Users of an optical instrument change its colour filters by hand. Each filter needs a carrier that drops into a slot in the top of a metal block.

- Filter: glass, 10 diameter, 3 thick; at least 8 must stay clear.
- Slot: 6 × 16 and 19.5 deep. Its corners have a radius of 2.05, except one of 3.8, at the left end of the outer face, seen from outside the block.
- The light crosses the slot's middle, 12 below the block's top.
- A sprung ball, 2.5 diameter, stands 0.8 out of the outer face, 4.5 below the top and 4.8 off centre, on the side away from the wide corner. It pushes with 4 to 9 N.
- The filter must always face the same way and return to the same place.
- No room light may enter through the slot.
- Pulled out with finger and thumb, without tools.
- 1,600 a year.

Repeatable position comes from the slot and the ball together. The body is 5.8 × 15.8, with 0.1 play at each face, and a 2 mm countersunk dimple takes the ball. The ball pushes the carrier against the slot's inner face and gives a click.

One corner has a radius of 3.7, the others 1.95. Turned round, a small corner meets the slot's wide one and overlaps it by 0.6, so the carrier won't go in.

A cap of 9 × 19 × 3 lands on the block and covers the slot by 1.5 all round. It shuts out light and sets the height, since the foot stops 0.5 above the slot's floor. Above it a tab 10 wide rises 12 for the fingers. The foot tapers over its last 1.5 to find the slot.

The glass is glued into a 10.1 seat, 3.5 deep, so it lies 0.5 below the face and can't be scraped. An 8 mm hole passes the light. Milled aluminium, anodised black, keeps the thin body true and dull.

CAD program (FreeCAD, mm):

```python
"""Filter holder. Its cap lands on the block and shuts the slot; a ball in its dimple presses it against the slot's inner face.

The z axis runs up the slot's middle from the block's underside, 40 below its top; the slot's outer face lies toward +x.
"""

import math

import FreeCAD as App
import Part
from FreeCAD import Vector

BEAM = 28
BLOCK = (63, 60, 40)
FILTER_SLOT = (6, 16)
SLOT_FLOOR = 20.5
SLOT_PLAY = 0.1
GLASS = 10
GLASS_SEAT = 3.5
HOLDER_T, HOLDER_FOOT, HOLDER_CAP, HOLDER_TOP, LEAD_IN = FILTER_SLOT[0] - 2 * SLOT_PLAY, SLOT_FLOOR + 0.5, (9, 19, 3), 55, 1.5
DIMPLE = 2
DETENT = (4.8, 35.5)
X = Vector(1, 0, 0)
Z = Vector(0, 0, 1)


def rounded_rectangle(length, width, radii, z):
    """A wire around the z axis; the radii run anticlockwise from the corner at +x, -y."""
    arcs = []
    corners = ((1, -1, 270), (1, 1, 0), (-1, 1, 90), (-1, -1, 180))
    for (x, y, start), r in zip(corners, radii):
        centre = Vector(x * (length / 2 - r), y * (width / 2 - r), z)
        arcs.append(Part.makeCircle(r, centre, Z, start, start + 90))
    edges = []
    for i, arc in enumerate(arcs):
        edges.append(Part.makeLine(arcs[i - 1].Vertexes[-1].Point, arc.Vertexes[0].Point))
        edges.append(arc)
    return Part.Wire(edges)


def filter_slot(z, play=0):
    """One wide corner lets the holder in one way round."""
    length, width = (size - 2 * play for size in FILTER_SLOT)
    return rounded_rectangle(length, width, [3.8 - play] + 3 * [2.05 - play], z)


shank_foot = HOLDER_FOOT + LEAD_IN
shank = Part.Face(filter_slot(shank_foot, SLOT_PLAY)).extrude(Z * (BLOCK[2] - shank_foot))
lead_in = Part.makeLoft([
    filter_slot(shank_foot, SLOT_PLAY),
    filter_slot(HOLDER_FOOT, SLOT_PLAY + LEAD_IN * math.tan(math.radians(30))),
], True, True)
holder = shank.fuse(lead_in)
for length, width, high in HOLDER_CAP, (HOLDER_T, 10, HOLDER_TOP - BLOCK[2]):
    profile = rounded_rectangle(length, width, 4 * [1], BLOCK[2])
    holder = holder.fuse(Part.Face(profile).extrude(Z * high))
holder = holder.removeSplitter()

for d, depth in (GLASS + 0.1, GLASS_SEAT), (GLASS - 2, HOLDER_T):
    holder = holder.cut(Part.makeCylinder(d / 2, depth, Vector(-HOLDER_T / 2, 0, BEAM), X))
# Countersink of 90 degrees
holder = holder.cut(Part.makeCone(DIMPLE / 2, 0, DIMPLE / 2, Vector(HOLDER_T / 2, *DETENT), X * -1))

result = holder
Part.show(result)
```
